The connector box on the back of a robot's base needs its top and two sides. Datum: the middle of the base's flat rear face, 111 mm above the floor.

The base has four M6 threads, at ±106 mm across and ±60 mm in height. A steel piece that forms the box's back and floor is welded to yours. It is 245 mm wide, its back's outer face stands 125 mm from the base, and its top edge is 104.5 mm above the datum, with corners of 20 mm radius. Holes in that back let a long key reach the four screws.

A socket with an M20 thread and an air coupling with a G3/8 thread enter through the far side wall, the left one as seen from behind the robot. The box must keep out dust and splashes, with sealant at the base, and stay clear of the floor. 800 a year.

The piece welded in fixes the inside: 245 mm wide with 20 mm corners. One strip of 2.5 mm DC01, bent over those corners, makes both sides and the top without a seam on the upper side, where water would lie. It is 250 mm wide, 214 high and 125 deep, and ends 4 mm above the floor.

The screws need a face against the base. Each side wall therefore turns inward in a lip, 31 mm wide and 152 high, with two 6.6 mm holes in line with the key. Small reliefs at the lips' ends let them bend without tearing; sealant closes these later.

The fittings' holes, 20.2 and 17 mm, lie one above the other, 40 mm apart and 30 mm from the base, which leaves room for their nuts in front of the lip. The hood is laser-cut, bent and tumbled, and powder-coated only after welding.

The part in FreeCAD (millimetres):

```python
"""Box hood. The origin is 125 mm behind the datum, level with the outer face of the box's back; z points to the base, y up and x to the far side wall."""

import FreeCAD as App
import Part
from FreeCAD import Vector

CLEARANCE = {3: 3.4, 4: 4.5, 5: 5.5, 6: 6.6, 8: 9, 10: 11, 12: 13.5, 16: 17.5}


def grid(xs, ys):
    return [(x, y) for x in xs for y in ys]


BOX_BOLTS = grid((-106, 106), (-60, 60))
BOX_WIDTH, BOX_HEIGHT, BOX_DEPTH, BOX_T, BOX_R, BOX_LIP = 250, 214, 125, 2.5, 20, (31, 76)
INLET_FACE, INLETS = Vector(BOX_WIDTH / 2, 0, BOX_DEPTH - 30), {"User socket": (-20, 0), "Air coupling": (20, 0)}  # in the hood's far wall
SOCKET_HOLES = {"User socket": 20.2, "Air coupling": 17}


def block(x0, x1, y0, y1, z0, z1):
    return Part.makeBox(x1 - x0, y1 - y0, z1 - z0, Vector(x0, y0, z0))


def rounded(shape, r, middles):
    """Rounds the straight edges that have their middles at those points."""
    edges = [e for e in shape.Edges if any(e.CenterOfMass.distanceToPoint(m) < 0.001 for m in middles)]
    return shape.makeFillet(r, edges)


def pierce(shape, spots, d, way, reach=20):
    """Drills holes through the faces at those points, half the reach to each side."""
    return shape.cut([Part.makeCylinder(d / 2, reach, p - way * (reach / 2), way) for p in spots])


LIP_RELIEF = (3, 7)

side, top, root = BOX_WIDTH / 2, BOX_HEIGHT / 2, BOX_DEPTH - LIP_RELIEF[1]
inside = side - BOX_T

# Side walls and top, bent from one strip
outer = rounded(block(-side, side, -top, top, 0, BOX_DEPTH), BOX_R + BOX_T,
                [Vector(x, top, BOX_DEPTH / 2) for x in (-side, side)])
inner = rounded(block(-inside, inside, -top - 10, top - BOX_T, -10, BOX_DEPTH + 10), BOX_R,
                [Vector(x, top - BOX_T, BOX_DEPTH / 2) for x in (-inside, inside)])
hood = outer.cut(inner)

relief = BOX_LIP[1] + LIP_RELIEF[0]
hood = hood.cut(block(-side - 1, side + 1, -relief, relief, root, BOX_DEPTH + 1))

# Lips, bent inward from the side walls
lip_outer = rounded(block(side - BOX_LIP[0], side, -BOX_LIP[1], BOX_LIP[1], root, BOX_DEPTH), 2 * BOX_T,
                    [Vector(side, 0, BOX_DEPTH)])
lip_inner = rounded(block(side - BOX_LIP[0] - 10, inside, -BOX_LIP[1] - 10, BOX_LIP[1] + 10, root - 10, BOX_DEPTH - BOX_T), BOX_T,
                    [Vector(inside, 0, BOX_DEPTH - BOX_T)])
lip = lip_outer.cut(lip_inner)
hood = hood.multiFuse([lip, lip.mirror(Vector(0, 0, 0), Vector(1, 0, 0))]).removeSplitter()

hood = pierce(hood, [Vector(x, y, BOX_DEPTH) for x, y in BOX_BOLTS], CLEARANCE[6], Vector(0, 0, 1))
for name, (y, z) in INLETS.items():
    hood = pierce(hood, [INLET_FACE + Vector(0, y, z)], SOCKET_HOLES[name], Vector(1, 0, 0))

result = hood
Part.show(result)
```
